- Passes a robot joint's torque from its reducer to the next link: 135 N m rated, 204 peak, 369 in a stop.
- Datum: the joint's axis, and the next link's seat.
- Next link: a 100 mm collar, 12.5 mm long; twelve radial M4 screws at height 6.75 mm, at 15° + 30° steps; two 4 mm dowels standing 4 mm out of the seat at radius 45.5 mm, 0° and 150°.
- Reducer: a ring 84.98 mm across, its face at height 13 mm, with twelve M4 clearance holes on a 77 mm circle, from 0° in 30° steps; their threads start 10 mm behind that face. An O-ring, 67 × 1.5 mm, must seal that face.
- A 26 mm motor shaft ends at height 8.5 mm and turns at 3,030 rpm; its 34 × 4 mm lip seal needs a seat.
- A cable tube, 20.05 mm across, is pressed in.
- 3,000 a year.

Two centrings, a seal seat and a tube seat must share one axis, so this is a lathe part, in 6061-T6 bar. It is 15 mm high: a 99.98 mm spigot for the collar, and a 2 mm rim that centres the reducer's ring. Twelve M4 screws go through with their heads sunk 5 mm, clear of the seat. In a stop each has 369 / (12 × 0.0385) = 800 N to hold by grip. So they are class 12.9, at 4.5 N m: each clamps with about 6,500 N, which grips 975 N at a friction of 0.15. Class 8.8, at 3 N m, would grip only 650 N and slip. The radial M4 threads, 10 mm deep, lie midway between them. A recess 1.1 mm deep squeezes the O-ring, and the seal's pocket runs 0.5 mm past the shaft's end. The dowels enter radial slots, so the spigot alone centres the link; one slot is close and clocks it, the other has 0.3 mm of play.

The model, in CadQuery:

```python
"""Large output flange."""

import math
import cadquery as cq

PITCH = {2: 0.4, 2.5: 0.45, 3: 0.5, 4: 0.7, 6: 1, 10: 0.75, 12: 0.75, 14: 1, 16: 1.5}  # fine threads from M10 on
CLEAR = {2: 2.4, 3: 3.4, 4: 4.5, 6: 6.6, 8: 9}
HEAD = {2: 3.8, 3: 5.5, 4: 7, 6: 10}
SLIP = 0.04
LEAD_IN, EDGE = 0.5, 0.3
BAND_WIDTH = 12
SEAM_PLAY = 0.02  # so little that the screws draw the collar shut on the spigot
SPIGOT_LENGTH = BAND_WIDTH + 1
SEAM_SCREW_AT = (SPIGOT_LENGTH + 0.5) / 2  # from the seat
DOWEL, DOWEL_LENGTH = 4, 8  # two in each seam
DOWEL_DEPTH = DOWEL_LENGTH / 2 + 0.5
DOWEL_FLOAT, DOWEL_PLAY = 0.6, (SLIP, 0.3)  # a spigot takes them in radial slots: the play along both, and across each
CORD, CORD_RECESS = 1.5, 1.1  # the O-rings on the reducer's two faces
PILOT_DEPTH, SEAL_POCKET, HEAD_POCKET = 2, 5, 5  # in the output flange

# J1 to J3
spigot, dowel_r, dowels, screw, bolts = 100, 45.5, (0, 150), 4, 12
spline_d, spline_pcd, spline_ring = 85, 77, 67
nose_seal, tube = 34, 21
tail = tube - 1
seam_angles = [(k + 0.5) * 360 / bolts for k in range(bolts)]
spigot_r = (spigot - SEAM_PLAY) / 2
seam_thread = 2.5 * screw


def chamfered(corners):
    """An outline from corners (r, z) or (r, z, chamfer)."""
    outline = []
    for k, (r, z, *size) in enumerate(corners):
        for near in (corners[k - 1], corners[(k + 1) % len(corners)]) if size else (None,):
            share = size[0] / math.dist((r, z), near[:2]) if size else 0
            outline.append((r + (near[0] - r) * share, z + (near[1] - z) * share) if size else (r, z))
    return outline


def tap_drill_depth(size, depth):
    return depth + 2 * PITCH[size]


def output_flange_section():
    bore, top, cord, recess = tail / 2, SPIGOT_LENGTH + PILOT_DEPTH, spline_ring / 2 + CORD, SPIGOT_LENGTH - CORD_RECESS
    return [(bore, 0, EDGE), (spigot_r, 0, 0.8), (spigot_r, top, LEAD_IN), (spline_d / 2, top, LEAD_IN), (spline_d / 2, SPIGOT_LENGTH), (cord, SPIGOT_LENGTH), (cord, recess),
            (nose_seal / 2, recess, LEAD_IN), (nose_seal / 2, SPIGOT_LENGTH - SEAL_POCKET), (bore, SPIGOT_LENGTH - SEAL_POCKET, EDGE)]


flange = (
    cq.Workplane("XZ")
    .polyline(chamfered(output_flange_section()))
    .close()
    .revolve(360, (0, 0), (0, 1))
)

screw_places = cq.Workplane("XY").polarArray(spline_pcd / 2, 0, 360, bolts)
flange = flange.cut(screw_places.circle((HEAD[screw] + 0.5) / 2).extrude(HEAD_POCKET))
flange = flange.cut(
    cq.Workplane("XY").polarArray(spline_pcd / 2, 0, 360, bolts).circle(CLEAR[screw] / 2).extrude(SPIGOT_LENGTH)
)

seam_plane = cq.Workplane("YZ", origin=(spigot / 2, 0, SEAM_SCREW_AT))
seam_hole = seam_plane.circle(screw / 2).extrude(-seam_thread).union(
    seam_plane.circle((screw - PITCH[screw]) / 2).extrude(-tap_drill_depth(screw, seam_thread))
)
for angle in seam_angles:
    flange = flange.cut(seam_hole.rotate((0, 0, 0), (0, 0, 1), angle))

for angle, play in zip(dowels, DOWEL_PLAY):
    slot = (
        cq.Workplane("XY")
        .center(dowel_r, 0)
        .slot2D(DOWEL_FLOAT + DOWEL + play, DOWEL + play)
        .extrude(DOWEL_DEPTH)
    )
    flange = flange.cut(slot.rotate((0, 0, 0), (0, 0, 1), angle))

result = flange
```
